Job: one of two parallel rods on which two lens plates slide by hand inside a stage spotlight.

- Rear support: a 2 mm plate with a 4.5 mm hole, reachable from behind.
- Front support: a 2 mm plate with a 6.5 mm hole, put on after the lens plates, over both rods at once.
- The facing sides of the two plates are 285 mm apart. Nothing may stand proud of the front plate's outer face.
- Sliding bushes: plastic, bore 8.1 mm.
- Load: up to 14 N sideways near the middle. The rod should not bend more than about 0.3 mm.
- Dry, no oil, warm; it must not rust or shed a coating.
- 3,000 a year.

Bare running surfaces without oil call for stainless, so I use ground 303 shafting at 8 mm, which leaves 0.1 mm of play in the bushes. Treated as simply supported, it sags 14 x 284³ / (48 x 193,000 x 201) = 0.17 mm under the full load.

The rear end is square and drilled for an M4 thread 11 mm deep. One screw from behind pulls that face onto the plate and sets the rod upright.

The front end is only steadied. It is turned down to a 6 mm spigot, 2.5 mm long, which reaches 1.5 mm into the 6.5 mm hole and ends 0.5 mm inside the outer face. The 8 mm part is 284 mm long, so its shoulder stays 1 mm short of the front plate, and tightening that plate can't push the rod back. Chamfers of 0.3 mm help the plate over the spigot and the bushes over the rod.

That 0.5 mm is room for tolerance. A 3 mm spigot would end flush and leave none: a rod 0.2 mm too long, or plates 0.2 mm too close, would put its tip 0.2 mm proud of the outer face.

The part in OpenSCAD (millimetres):

```openscad
// Guide rod.

$fn = 96;

shell_l = 510;
plate_t = 2;
end_x = shell_l / 2;
side_screw_x = [-224, -74];
ear_back = 8;
motor_x = side_screw_x[1] + ear_back;
front_spacer = 32;
gate_x = motor_x + plate_t + front_spacer;
rod_d = 8;
rod_tip = 6;
rod_end = 2.5;  // stays 0.5 inside the front plate's outer face
rod_gap = 1;  // from the shoulder to the front plate
rod_edge = 0.3;
rod_thread = 11;
rod_l = end_x - gate_x - plate_t - rod_gap;

eps = 0.01;

module rod() {
    difference() {
        rotate_extrude()
            polygon([
                [0, 0],
                [rod_d / 2 - rod_edge, 0],
                [rod_d / 2, rod_edge],
                [rod_d / 2, rod_l - rod_edge],
                [rod_d / 2 - rod_edge, rod_l],
                [rod_tip / 2, rod_l],
                [rod_tip / 2, rod_l + rod_end - rod_edge],
                [rod_tip / 2 - rod_edge, rod_l + rod_end],
                [0, rod_l + rod_end]
            ]);
        translate([0, 0, -eps]) {
            cylinder(h = rod_thread + eps, r = 2);
            cylinder(h = rod_thread + 3 + eps, r = 1.65);
        }
    }
}

rod();
```
